- Stops a plastic nut from shaking loose on a tube that jolts six times a second, and backs the O-ring beside it.
- Datum: the plane where the O-ring's groove should end, heights toward the nut.
- Tube: 48 mm outside, ending at 6 mm. Its last 4 mm carry 36 round flutes, radius 1.4 centred on 24.5 mm radius.
- Nut head: 47.9 mm diameter from 7.4 to 10 mm, with 12 flutes of the same section. Between tube and head its neck is 46 mm.
- All this slides into a 52 mm bore; a shoulder closes it at 11 mm.
- Load: 0.5 bar on the O-ring, about 16 N toward the nut.
- It goes on last, from the nut's side, by hand.
- Chlorinated water and silicone grease. 60,000 a year.

The ring has to tie nut and tube together in a gap of 2 mm a side. A sleeve with inward keys does it: 48.4 mm bore, 51.4 mm outside, 10 mm high.

Twelve keys lie in the nut's 12 flutes and run on into 12 of the tube's 36. The tube's flutes are 10 degrees apart, so the nut is turned on by that much at most before the ring drops in. The keys are 0.2 mm smaller in radius than the flutes.

Three catches, each 18 degrees wide, reach 0.6 mm under the nut's head. They bear on about 13 mm², so the O-ring's 16 N presses them with 1.2 MPa. Their undersides slope to ride over the head.

I mould it in PP, which gives enough for the catches to snap over. Their flat tops wouldn't strip off a core, so two cores meet there, at 7.3 mm. Above that the keys widen by about 0.03 mm a side against the upper core's draw, and so little does strip. The lower face closes the O-ring's groove, so the O-ring itself needn't be stretched over a flange.

CAD program (CadQuery, mm):

```python
"""Lock ring."""

import math
import cadquery as cq

CORE_DRAFT = 0.6
SHOULDER = 236
CHAMBER_TOP = 231
CHAMBER_R = 24
OVERTRAVEL = 1
GLAND_AT = 221.4
GLAND_W = 3.6
BEAD_R = 25.7
KEYS = 12
SPLINE_R, SPLINE_DEPTH, SPLINE_L, SPLINE_PLAY = 1.4, 0.9, 4, 0.2
CATCHES, CATCH_ANGLE, CATCH_DEPTH, CATCH_H = 3, 18, 0.6, 1.4  # of the lock ring, under the nut's head
NUT_TOP = SHOULDER - OVERTRAVEL
LOCK_AT = GLAND_AT + GLAND_W


def slope(degrees):
    return math.tan(math.radians(degrees))


def lathe(points, angle=360):
    """A turned piece from the (radius, station) points of its half section."""
    return cq.Workplane("XZ").polyline(points).close().revolve(angle, (0, 0, 0), (0, 1, 0))


def splines(count, top, length, play=0.0):
    """Round flutes down the rim of the chamber and the nut's head; less the play, the keys that lie in them."""
    height = length - play
    flute = cq.Solid.makeCone(
        SPLINE_R - play - length * slope(CORE_DRAFT), SPLINE_R - play, height, cq.Vector(0, 0, -height)
    )
    return (
        cq.Workplane("XY", origin=(0, 0, top))
        .polarArray(CHAMBER_R + SPLINE_R - SPLINE_DEPTH, 180 / KEYS, 360, count)
        .eachpoint(lambda loc: flute.moved(loc), True)
    )


bore, top, rim = CHAMBER_R + SPLINE_PLAY, NUT_TOP - LOCK_AT, CHAMBER_TOP - LOCK_AT
tip, catch_top, back = CHAMBER_R - 0.05 - CATCH_DEPTH, rim + CATCH_H - 0.1, BEAD_R - 0.6

keys = cq.Workplane("XY").circle(back).extrude(top).intersect(splines(KEYS, top, top - rim + SPLINE_L, SPLINE_PLAY))
catch = lathe(
    [(back, rim), (bore - 0.2, rim), (tip, catch_top - 0.3), (tip, catch_top), (back, catch_top)], CATCH_ANGLE
)
ring = lathe(
    [
        (bore + 0.4, 0),
        (BEAD_R, 0),
        (BEAD_R - 0.1, top - 0.5),
        (back + 0.1, top),
        (bore + 0.05, top),
        (bore, catch_top),
        (bore + 0.08, 0.4),
    ]
).union(keys)
for i in range(CATCHES):
    ring = ring.union(catch.rotate((0, 0, 0), (0, 0, 1), 360 / KEYS - CATCH_ANGLE / 2 + i * 360 / CATCHES))

result = ring
```
